A generator spindle is driven in pulses at 60 to 75 rpm. This wheel on its upper end carries it from one pulse to the next and holds the hand crank's handle.

Datum: spindle axis, top of the hub's flange.

- The hub has a 30 spigot, 5 high, on a 60 flange, with six 4.5 holes on a 50 circle. M4 screws come up through the flange, which is 6 thick.
- The spindle's end washer, 18 across, lies on the spigot up to 9 high; its screw must be reached from above with the wheel in place.
- The handle turns on an upright M6 screw 75 from the axis, which reaches 9.4 into the wheel.
- A hand pushes the handle with 150 N, 26 above the wheel.
- Inertia: at least 0.0045 kg m².
- Frame rails stand 102 from the axis, from 51 up.
- Damp air. One wheel a year.

Inertia grows with the fourth power of diameter, so the wheel is made large: at 190 across it still lifts out past the rails, with 7 to spare. At 15 thick in 6061-T6 it weighs 1.1 kg and has ½ × 1.12 × (0.095² + 0.015²) = 0.0052 kg m². Steel would store almost three times as much but add over 2 kg and need a coating in damp air.

It is a plain turned disc. The 30 bore runs right through: its lower 5 mm centres on the spigot, and the rest leaves the end screw open from above.

Six M4 threads, 8 deep, enter from below, so the top stays smooth. A push of 150 N at 75 makes 11.3 N m, or 75 N on each screw at 25 radius.

The M6 thread goes through the full 15. Rims are chamfered 1 mm because fingers come near them.

The part in build123d (millimetres):

```python
"""Flywheel."""

from math import cos, radians, sin
from build123d import *

lead_in = 0.4
pitch = {3: 0.5, 4: 0.7, 5: 0.8, 6: 1.0}
pilot_d = 30
hub_pcd = 50
flywheel_d, flywheel_t, flywheel_edge, flywheel_thread = 190, 15, 1, 8
handle_r = 75
Z = Vector(0, 0, 1)
UP = (Align.CENTER, Align.CENTER, Align.MIN)
CUT = Mode.SUBTRACT


def polar(r, angle, z=0):
    return Vector(r * cos(radians(angle)), r * sin(radians(angle)), z)


def circle_of(pcd, count, start=0):
    """Points evenly spaced on a pitch circle."""
    return [tuple(polar(pcd / 2, start + 360 * k / count))[:2] for k in range(count)]


def at(point, z_dir=Z, x_dir=None):
    return Location(Plane(origin=point, x_dir=x_dir, z_dir=z_dir))


def round_bar(d, z0, z1, mode=Mode.ADD):
    with Locations((0, 0, z0)):
        Cylinder(d / 2, z1 - z0, align=UP, mode=mode)


def bore(d, deep):
    """A hole down from the current locations."""
    round_bar(d, -deep, 0, CUT)


def drill_depth(size, thread):
    return thread + 3 * pitch[size]


def tapped(size, thread):
    """A blind tapped hole down from the current locations."""
    bore(size, thread)
    bore(size - pitch[size], drill_depth(size, thread))


def rims(part, *sizes):
    """The circular edges about Z that have the given (diameter, height)."""
    return [e for e in part.edges().filter_by(GeomType.CIRCLE)
            if any(abs(e.radius - d / 2) + (e.arc_center - Z * z).length < 1e-3 for d, z in sizes)]


with BuildPart() as wheel:
    round_bar(flywheel_d, 0, flywheel_t)
    Hole(pilot_d / 2)
    chamfer(rims(wheel, (flywheel_d, 0), (flywheel_d, flywheel_t)), flywheel_edge)
    chamfer(rims(wheel, (pilot_d, 0), (pilot_d, flywheel_t)), lead_in)
    with Locations(*[at((x, y, 0), -Z) for x, y in circle_of(hub_pcd, 6, 30)]):
        tapped(4, flywheel_thread)
    with Locations((handle_r, 0, flywheel_t)):
        Hole(6 / 2)  # M6 for the handle

result = wheel.part
```
